- Upper frame of a 70 g toy quadcopter: guards four rotors, glows round them, carries drives and board. Datum: craft's centre, z from the ground.
- Rotors: radius 34 mm, on an 85 mm square, blade tips at z 35.5 to 38.2. Two bushes each, 3.5 mm outside, flange backs at z 24.8 and 29.2.
- Motors: 7 mm, 6.15 mm inboard of each rotor, face at z 27.4; gears above, with 0.06 mm backlash.
- Pods meet it at z 26. The lower cover's 0.8 mm plate lies inside its rim and meets its bosses at z 26.8. 1.4 mm screws: 42.5 mm out on both axes; per rotor, 15.9 mm inboard and 8.8 mm at ±120°. Pod dowels: 1.4 mm, 1 mm outboard, ±4 mm across.
- Black bands: radii 37.8 to 40.2, underside z 33.2, eight 1.2 mm pins.
- Lamp strings: radius 39.3, z 29.7. Infrared lamps: 3 mm, facing out on both axes, z 30.
- Board: z 30.6 to 31.4, four grommets 15.6 mm out, at 15.8° from x and every 90°. Barometer's foam plug: 5 x 5 mm, on the board at y 10.3. Switch: x 8, top z 33.9, travel 0.25.
- Loads: 30 N sideways on a guard, 20 N on the switch's key.
- 100,000 a year.

The gears run at 6.15 mm centres with very little backlash, so the bushes' bore and the motor's seat belong in one piece. That makes this a single large injection moulding. PP is light and tough and passes the lamps' light.

Rings and spokes are hollow, with 0.8 mm walls, open at z 26 for the lamps and leads. Taken as a plain beam of 68 mm between spokes, the ring without its fence sees about 19 MPa under 30 N (510 N mm on 27 mm³), against a yield near 30 MPa.

The rings alone keep walls off the rotors, but not fingers: they end at z 33.8, or 34.3 with the bands, and the blade tips sweep z 35.5 to 38.2, up to 3.9 mm higher. So each ring has a fence on its inner edge, up to z 39, which stops a finger from the side 3.4 mm short of the tips. It is 0.9 mm thick at its foot and 0.7 mm at its top. The four add about 3.6 g and draw along z. From above and below, a finger can still reach the blades.

Everything draws along z: gear wells from above, channels, bosses and slotted clips from below. Bush and motor seats are 0.08 mm under size for a press fit. Pilots of 1.1 mm take the thread-forming screws.

The key is part of the canopy: a 0.3 mm diaphragm, 14 mm across, with a post that ends 0.1 mm above the switch. Four posts with 2.4 mm spigots carry the board's grommets.

CAD program (CadQuery, mm):

```python
"""Upper shell."""

import math
import cadquery as cq


def place(angle, x=0, y=0):
    """A turn about z, then a shift along the turned axes."""
    return cq.Location((0, 0, 0), (0, 0, 1), angle) * cq.Location((x, y, 0))


PITCH = 85  # rotor to rotor
HALF = PITCH / 2
ARM = HALF * math.sqrt(2)  # centre to rotor
WALL = 0.8
DRAFT = 1
SLOPE = math.tan(math.radians(DRAFT))
PLAY = 0.1
LEAD_IN = 0.3
SEAM_Z = 26  # rim of the upper shell
LID_Z = SEAM_Z + WALL  # top of the lower shell's plate
ROTORS = {"front left": (45, -1, 49), "rear left": (135, 1, -1), "rear right": (225, -1, 24), "front right": (315, 1, 4)}
CORNERS = [place(way, -ARM) for way, _, _ in ROTORS.values()]  # on the rotor's axis, +x toward the centre
WEBS = [place(90 * k) for k in range(4)]
RING_IN, RING_OUT, RING_TOP = 36.3, 42.4, 33.8
RING_EDGE_IN, RING_EDGE_OUT = 1.5, 2.2
FENCE_IN, FENCE_OUT, FENCE_TOP, FENCE_BEVEL = 36.6, 37.5, 39, 0.2  # between blade tips and band, and higher than the tips
BAND_IN, BAND_OUT, BAND_Z = 37.7, 40.3, 33.2
BAND_R = (BAND_IN + BAND_OUT) / 2
BAND_T, BAND_CROWN = 0.9, 0.2
BAND_PEG_D = 1.4
BAND_PIN_D = 1.2
BAND_PINS = 8
BAND_PIN_START = 22.5
STAKE_H = 0.6
PRESS = 0.08  # on the diameter, of what is pressed into plastic
SPOKE_W, SPOKE_TOP, SPOKE_BEVEL, SPOKE_EDGE, SPOKE_ROOT = 5.8, 30.7, 1.7, 1.2, 4
WIRE_D, WIRE_Z, WIRE_CLIP_X = 0.8, 27.7, 27  # motor leads, AWG 26, and the slotted rib that holds them in the inner spoke
WIRE_WAY = (5, 4.7)  # the inner spoke's channel widens round its screw boss
SPOKES = (0, 120, 240)
STRING_R = 39.3
STRING_Z = 29.7
STRING_D = 1.0
CLIPS = (90, 135, 180, 225, 270)  # slotted ribs that carry the string
DECK_TOP, WEB_END, WEB_EDGE, WEB_HALF = 33, 57.2, 1, 5
CANOPY = ((31.5, 43.3, 2.8), (41.2, 44.7, 2.3))  # height, radius of the hollow side, radius of the tip
CANOPY_TOP, CANOPY_EDGE, CANOPY_FOOT = CANOPY[-1][0], 1.9, 0.7
KEY_X, KEY_D, KEY_RISE = 8, 10, 0.1
KEY_POST_D, KEY_GAP, SKIN = 1.8, 0.1, 0.6
KEY_SKIN, KEY_SKIN_D = 0.3, 14  # the key is a diaphragm, thinned from inside, and clicks at about 5 N
GATE_X, GATE_PAD = -5, (7, 0.5)  # a pad under the sprue
EYE_Z, EYE_D, EYE_X = 30, 3.4, 52.4  # infrared emitter: its height, its window, the back of its flange
EYE_NOTCH = 4.8
EYE_RIB_W, EYE_RIB_Z = 6, 29.3
PILOT_D = 1.1
POD_SCREWS = ((0, 15.9), (120, 8.8), (240, 8.8))  # spoke, distance from the rotor
SPOKE_BOSS_D, BOSS_D = 2.8, 3
MODULE = 0.3
PINION_TEETH = 11
GEAR_TEETH = 30
OFFSET = MODULE * (PINION_TEETH + GEAR_TEETH) / 2  # motor to rotor
MOTOR_D = 7
MOTOR_FACE = 27.4
BUSH_D = 3.5
BOSS_Z, BOSS_TOP = 24.8, 29.2  # both bushes sit in one bore of the upper shell
HEAD, HEAD_TOP, HEAD_EDGE = (6.5, 5), 33.3, 0.9
WELL, WELL_Z = (5.3, 3.7), MOTOR_FACE + WALL
SLEEVE_D, HEAD_ROOM_X = 8.1, 4.4  # the motor's closed seat beside the bushes' boss, and where the hollow round it ends
PINION_HOLE_D, BUSH_BOSS_D = 4.8, 5.2
DOWEL_D, DOWEL_AT = 1.4, (-1, 4)
BOARD_T = 0.8
BOARD_Z = 30.6
BOARD_TURN = 45
BOARD_TOP = BOARD_Z + BOARD_T
MOUNT = (13.6, -7.6)
SPIGOT_D, SPIGOT_BORE, POST_RIB = 2.4, 1.5, 0.7
DAMPER_D = 4.4
DAMPER_T = 0.8
SWITCH_H = 2.5
BAROMETER_AT = (7.3, 7.3)
FOAM_D = 5
FOAM_H = 5
FINGER_T, FINGER_Z = 0.6, 33.4  # four fingers under the canopy hold it


def up(z):
    return cq.Workplane("XY", origin=(0, 0, z))


def polar(r, angle):
    return r * math.cos(math.radians(angle)), r * math.sin(math.radians(angle))


def at(web, x, y):
    return tuple(round(v, 3) for v in (web * cq.Location((x, y, 0))).toTuple()[0][:2])


def placed(part, places):
    """Copies of a part, one at each place."""
    return cq.Workplane(obj=cq.Compound.makeCompound([shape.moved(spot) for spot in places for shape in part.vals()]))


def turned(*profile):
    """A solid of revolution about z, from (radius, height) points."""
    return cq.Workplane("XZ").polyline(profile).close().revolve(360, (0, 0), (0, 1))


def post(d, tip, root):
    """A drafted round post, d across at its tip."""
    return turned((0, tip), (d / 2, tip), (d / 2 + abs(root - tip) * SLOPE, root), (0, root))


def bore(d, mouth, end, lead=LEAD_IN):
    """A hole with a lead-in at its mouth."""
    way = math.copysign(lead, end - mouth)
    return turned((0, mouth - way), (d / 2 + lead, mouth - way), (d / 2 + lead, mouth), (d / 2, mouth + way), (d / 2, end), (0, end))


def flared(width, depth, foot, top):
    """A rectangular rib that widens upward."""
    growth = 2 * (top - foot) * math.tan(math.radians(DRAFT / 2))
    return (
        up(foot).rect(width, depth)
        .workplane(offset=top - foot).rect(width + growth, depth + growth)
        .loft(ruled=True)
    )


def egg(z, radii, inset=0):
    """The outline round a circle about the rotor and one about the motor."""
    first, second = (r - inset for r in radii)
    angle = math.degrees(math.acos((first - second) / OFFSET))
    (ax, ay), (bx, by) = polar(first, angle), polar(second, angle)
    return (
        up(z)
        .moveTo(ax, ay)
        .threePointArc((-first, 0), (ax, -ay))
        .lineTo(OFFSET + bx, -by)
        .threePointArc((OFFSET + second, 0), (OFFSET + bx, by))
        .close()
    )


def cushion(rows):
    """A four-pointed body whose hollow sides follow the rings."""
    outlines = []
    for z, side, tip in rows:
        centre = HALF - math.sqrt((side + tip) ** 2 - HALF**2)
        x, y = centre + (HALF - centre) * tip / (side + tip), HALF * tip / (side + tip)
        outline = up(z).moveTo(*at(WEBS[0], x, -y))
        for web in WEBS:
            outline = (
                outline
                .threePointArc(at(web, centre + tip, 0), at(web, x, y))
                .threePointArc(at(web, *polar(ARM - side, 45)), at(web, y, x))
            )
        outlines.append(outline.close().val())
    return cq.Workplane(obj=cq.Solid.makeLoft(outlines, True))


def guard_body(inset):
    """One ring with its spokes: the outside, or, set in by a wall, the channel in them."""
    foot = SEAM_Z - inset
    top = BAND_Z - inset if inset else RING_TOP
    inner, outer = RING_IN + inset, RING_OUT - inset
    half = SPOKE_W / 2 - inset
    ends = [(half + inset * SLOPE, foot), (half - (SPOKE_TOP - inset - SEAM_Z) * SLOPE, SPOKE_TOP - inset)]
    spoke = (
        cq.Workplane("YZ", origin=(SPOKE_ROOT, 0, 0))
        .polyline([*ends, *[(-y, z) for y, z in ends[::-1]]]).close()
        .extrude(BAND_R - SPOKE_ROOT)
        .faces(">Z").edges("|X").chamfer(SPOKE_BEVEL - 0.6 * inset)
        .edges("|X").filter(lambda edge: edge.Center().z > SEAM_Z + 1).fillet(SPOKE_EDGE - inset)
    )
    lean = (top - SEAM_Z) * SLOPE
    ring = (
        turned((inner - inset * SLOPE, foot), (outer + inset * SLOPE, foot), (outer - lean, top), (inner + lean, top))
        .faces(">Z").edges(cq.selectors.RadiusNthSelector(-1)).fillet(RING_EDGE_OUT - 1.2 * inset)
        .faces(">Z").edges(cq.selectors.RadiusNthSelector(0)).fillet(RING_EDGE_IN - inset)
        .rotate((0, 0, 0), (0, 0, 1), 60)
    )
    return (
        ring
        .union(placed(spoke, [place(angle) for angle in SPOKES]))
        .cut(egg(SEAM_Z - 2, HEAD, WALL - inset).extrude(HEAD_TOP - SEAM_Z))
    )


def deck_body(inset):
    """The webs between the rings, with the canopy."""
    (foot, side, tip), (_, top_side, top_tip) = CANOPY
    deck = (
        up(SEAM_Z - inset)
        .polyline([at(web, WEB_END - inset, y) for web in WEBS for y in (-WEB_HALF, WEB_HALF)]).close()
        .extrude(DECK_TOP - SEAM_Z, taper=DRAFT)
        .faces(">Z").edges("|X or |Y").fillet(WEB_EDGE - inset * 0.8)
        .cut(placed(cq.Workplane().circle(STRING_R + 0.7).extrude(CANOPY_TOP, both=True), CORNERS))
        .union(cushion([(foot - inset, side + inset, tip - inset / 2), (CANOPY_TOP - inset * SKIN / WALL, top_side + inset, top_tip - inset)]))
        .faces(">Z").edges().fillet(CANOPY_EDGE - inset)
    )
    if inset:  # the inside of the canopy's foot is bevelled, clear of the motor transistors
        return deck.union(cushion([(DECK_TOP - inset - 0.1, side + 0.1, tip), (DECK_TOP + 0.1, side + 0.3 + 1.4 * inset, tip - 0.6)]))
    rim = deck.faces("|Z").faces(">Z[-2]").val().innerWires()[0]
    return deck.newObject(rim.Edges()).fillet(CANOPY_FOOT)


def shell_body(inset):
    return deck_body(inset).union(placed(guard_body(inset), CORNERS))


def pod_head():
    """The open gear well where the spokes meet. One moulding holds both bushes and the motor, and so sets the mesh."""
    well = cq.Solid.makeLoft([egg(WELL_Z, WELL, (HEAD_TOP - WELL_Z) * SLOPE).val(), egg(HEAD_TOP, WELL).val()], True)
    room = egg(SEAM_Z, HEAD, WALL).extrude(MOTOR_FACE - SEAM_Z).cut(
        cq.Workplane(origin=(HEAD_ROOM_X, 0, SEAM_Z))
        .box(2 * HEAD[0], 2 * HEAD[0], MOTOR_FACE - SEAM_Z, centered=(False, True, False))
    )
    head = (
        egg(SEAM_Z, HEAD)
        .extrude(HEAD_TOP - SEAM_Z, taper=DRAFT)
        .faces(">Z").edges().fillet(HEAD_EDGE)
        .cut(cq.Workplane(obj=well))
        .cut(room)
        .union(up(BOSS_Z).circle(BUSH_BOSS_D / 2).extrude(BOSS_TOP - BOSS_Z))
        .union(up(BOSS_Z).center(OFFSET, 0).circle(SLEEVE_D / 2).extrude(MOTOR_FACE - BOSS_Z))
    )
    for mouth in (BOSS_Z, BOSS_TOP):
        head = head.cut(bore(BUSH_D - PRESS, mouth, MOTOR_FACE, 0.2))
    head = (
        head
        .cut(bore(MOTOR_D - PRESS, BOSS_Z, MOTOR_FACE, 0.2).translate((OFFSET, 0, 0)))
        .cut(bore(PINION_HOLE_D, MOTOR_FACE, HEAD_TOP).translate((OFFSET, 0, 0)))
    )
    for side in (-1, 1):
        head = head.cut(up(MOTOR_FACE).center(DOWEL_AT[0], side * DOWEL_AT[1]).circle(DOWEL_D / 2 + PLAY).extrude(WALL))
    return head


def wire_way():
    """Room for the motor's leads on each side of the inner spoke's boss."""
    return (
        up(SEAM_Z)
        .center(POD_SCREWS[0][1], 0)
        .rect(*WIRE_WAY)
        .extrude(WIRE_Z + WIRE_D - SEAM_Z)
        .edges("|Z").fillet(1)
    )


def guard_fittings():
    """Screw bosses, stops and the leads' clip in the spokes, and the string's clips in the ring."""
    ceiling = BAND_Z - WALL / 2
    half, root = WALL / 2, WALL / 2 + (ceiling - LID_Z) * SLOPE
    clip = (
        cq.Workplane("YZ", origin=(RING_IN + WALL * 0.7, 0, 0))
        .polyline([(-half, LID_Z), (half, LID_Z), (root, ceiling - 0.2), (-root, ceiling - 0.2)]).close()
        .extrude(RING_OUT - RING_IN - WALL * 1.5)
        .cut(
            cq.Workplane("XZ")
            .center(STRING_R, STRING_Z - 2)
            .slot2D(4 + STRING_D, STRING_D, 90)
            .extrude(WALL, both=True)
        )
    )
    rib = (
        cq.Workplane(origin=(WIRE_CLIP_X, 0, LID_Z))
        .box(WALL, SPOKE_W - WALL, SPOKE_TOP - WALL / 2 - LID_Z, centered=(True, True, False))
        .faces(">Z").edges("|X").chamfer(SPOKE_BEVEL - 0.2)
        .cut(
            cq.Workplane(origin=(WIRE_CLIP_X, 0, WIRE_Z + WIRE_D / 2 - SPOKE_W / 2))
            .box(2 * WALL, 2 * WIRE_D, SPOKE_W)
        )
    )
    stop = (
        cq.Workplane(origin=(SPOKE_BOSS_D / 2 + 0.5, 0, LID_Z))
        .box(2, WALL, SPOKE_TOP - WALL / 2 - LID_Z, centered=(True, True, False))
    )
    boss = post(SPOKE_BOSS_D, SEAM_Z, SPOKE_TOP - WALL * 0.7).union(stop)
    return (
        rib
        .union(placed(clip, [place(angle) for angle in CLIPS]))
        .union(placed(boss, [place(angle, reach) for angle, reach in POD_SCREWS]))
    )


def fence():
    """The rim on a ring's inner edge that keeps fingers from the side off the blades."""
    foot = BAND_Z - WALL / 2  # inside the ring's top wall
    lean = (FENCE_TOP - foot) * SLOPE
    inner, outer = FENCE_IN + lean, FENCE_OUT - lean
    return turned(
        (FENCE_IN, foot), (FENCE_OUT, foot), (outer, FENCE_TOP - FENCE_BEVEL), (outer - FENCE_BEVEL, FENCE_TOP),
        (inner + FENCE_BEVEL, FENCE_TOP), (inner, FENCE_TOP - FENCE_BEVEL),
    )


def eye_cradle():
    """The two ribs that hold an infrared emitter by its flange."""
    cradle = cq.Workplane()
    for x, gap in ((EYE_X - WALL, 3.2), (EYE_X + 1.1, 3)):
        rib = (
            cq.Workplane(origin=(x, 0, EYE_RIB_Z))
            .box(WALL, EYE_RIB_W, DECK_TOP - WALL / 2 - EYE_RIB_Z, centered=(False, True, False))
            .cut(cq.Workplane("YZ", origin=(x, 0, EYE_Z - 1)).slot2D(2 + gap, gap, 90).extrude(WALL))
        )
        cradle = cradle.union(rib)
    return cradle


def eye_window():
    """The gap in a web's end wall, which the lower shell's tongue fills, and the emitter's window."""
    x, half = WEB_END - 2 * WALL, EYE_NOTCH / 2
    return (
        cq.Workplane("YZ", origin=(x, 0, 0))
        .polyline([(-half, SEAM_Z), (half, SEAM_Z), (half - 0.2, EYE_Z), (0.2 - half, EYE_Z)]).close()
        .extrude(2.5 * WALL)
        .union(cq.Workplane("YZ", origin=(x, 0, EYE_Z)).circle(EYE_D / 2).extrude(2.5 * WALL))
    )


MOUNTS = [place(BOARD_TURN + 90 * k, *MOUNT) for k in range(4)]


def board_post():
    """The screw seats on the spigot's end, which sets the damper's squeeze and the key's gap; a rib backs the damper's flange."""
    roof, shoulder, end = CANOPY_TOP - KEY_SKIN + 0.05, BOARD_TOP + DAMPER_T, BOARD_Z - DAMPER_T
    return (
        post(BOSS_D, shoulder, roof)
        .union(flared(POST_RIB, DAMPER_D, shoulder, roof))
        .union(up(end).circle(SPIGOT_D / 2).extrude(shoulder - end))
        .faces("<Z").edges().chamfer(0.1)
    )


def foam_seat():
    """A cross of ribs that ends in four fingers."""
    length, roof = FOAM_D + 2 * WALL, CANOPY_TOP - SKIN / 2
    return (
        flared(length, FINGER_T, FINGER_Z, roof)
        .union(flared(FINGER_T, length, FINGER_Z, roof))
        .cut(bore(FOAM_D - 2 * PLAY, FINGER_Z, BOARD_TOP + FOAM_H))
    )


def crest(start, end, radius):
    """The middle of the arc that rises over a chord."""
    (x1, z1), (x2, z2) = start, end
    chord = math.dist(start, end)
    rise = radius - math.sqrt(radius**2 - chord**2 / 4)
    return (x1 + x2) / 2 - (z2 - z1) / chord * rise, (z1 + z2) / 2 + (x2 - x1) / chord * rise


def key_dome():
    """A low dome in the skin, and the post that it pushes down."""
    crown, rim, roof = (0, CANOPY_TOP + KEY_RISE), (KEY_D / 2, CANOPY_TOP), CANOPY_TOP - SKIN / 2
    return (
        cq.Workplane("XZ")
        .moveTo(*crown)
        .threePointArc(crest(crown, rim, (KEY_D**2 / 4 + KEY_RISE**2) / (2 * KEY_RISE)), rim)
        .lineTo(KEY_D / 2, roof)
        .lineTo(0, roof)
        .close()
        .revolve(360, (0, 0), (0, 1))
        .union(post(KEY_POST_D, BOARD_TOP + SWITCH_H + KEY_GAP, CANOPY_TOP))
    )


def key_hollow():
    """The ring that is taken from inside, round the post, and leaves the key's skin."""
    ceiling, under, root = CANOPY_TOP - KEY_SKIN, CANOPY_TOP - SKIN - 0.1, KEY_POST_D / 2 + 0.3
    inner, rim = (root + 0.3, ceiling + 0.9 * KEY_RISE), (KEY_D / 2, ceiling)
    return (
        cq.Workplane("XZ")
        .moveTo(*inner)
        .threePointArc(crest(inner, rim, KEY_D**2 / (8 * KEY_RISE)), rim)
        .lineTo(KEY_SKIN_D / 2, ceiling)
        .lineTo(KEY_SKIN_D / 2 + 1, under)
        .lineTo(root, under)
        .close()
        .revolve(360, (0, 0), (0, 1))
    )


def make_upper_shell():
    roof, shoulder, end = CANOPY_TOP - SKIN / 2, BOARD_TOP + DAMPER_T, BOARD_Z - DAMPER_T
    shell = (
        shell_body(0)
        .cut(shell_body(WALL))
        .cut(placed(wire_way(), CORNERS))
        .union(placed(pod_head(), CORNERS))
        .union(placed(guard_fittings(), CORNERS))
        .union(placed(fence(), CORNERS))
    )

    # groove for the band, with its peg and pin holes
    groove = turned((BAND_IN, BAND_Z), (BAND_OUT, BAND_Z), (BAND_OUT, RING_TOP + 1), (BAND_IN, RING_TOP + 1))
    peg = up(BAND_Z).center(BAND_R, 0).circle(BAND_PEG_D / 2).extrude(BAND_T + BAND_CROWN)
    pins = (
        up(BAND_Z)
        .polarArray(BAND_R, BAND_PIN_START, 360, BAND_PINS)
        .circle(BAND_PIN_D / 2 + PLAY)
        .extrude(-(WALL + STAKE_H))
    )
    pilots = placed(bore(PILOT_D, SEAM_Z, SPOKE_TOP - WALL, 0.2), [place(angle, reach) for angle, reach in POD_SCREWS])
    shell = (
        shell
        .cut(placed(groove, CORNERS))
        .union(placed(peg, CORNERS))
        .cut(placed(pins, CORNERS))
        .cut(placed(pilots, CORNERS))
    )

    # each web: screw boss, emitter's cradle and window
    bosses = [web * cq.Location((HALF, 0, 0)) for web in WEBS]
    shell = (
        shell
        .union(placed(eye_cradle(), WEBS))
        .cut(placed(eye_window(), WEBS))
        .union(placed(post(BOSS_D, LID_Z, DECK_TOP - WALL / 2), bosses))
        .cut(placed(bore(PILOT_D, LID_Z, DECK_TOP - WALL, 0.2), bosses))
    )

    # power key, and the pad under the sprue
    pad_z = roof - GATE_PAD[1] - SKIN / 2
    pad = turned((0, pad_z), (1, pad_z), (GATE_PAD[0] / 2 + 1, roof), (0, roof))
    shell = (
        shell
        .union(key_dome().translate((KEY_X, 0, 0)))
        .cut(key_hollow().translate((KEY_X, 0, 0)))
        .union(pad.translate((GATE_X, 0, 0)))
    )

    # posts for the board, and the seat of the barometer's foam
    screw_hole = turned(
        (0, end), (SPIGOT_BORE / 2 + 0.03, end), (SPIGOT_BORE / 2, shoulder), (PILOT_D / 2 + 0.02, shoulder + 0.2),
        (PILOT_D / 2 - 0.06, CANOPY_TOP - WALL), (0, CANOPY_TOP - WALL),
    )
    return (
        shell
        .union(placed(board_post(), MOUNTS))
        .cut(placed(screw_hole, MOUNTS))
        .union(placed(foam_seat(), [place(BOARD_TURN, *BAROMETER_AT)]))
    )


result = make_upper_shell()
```
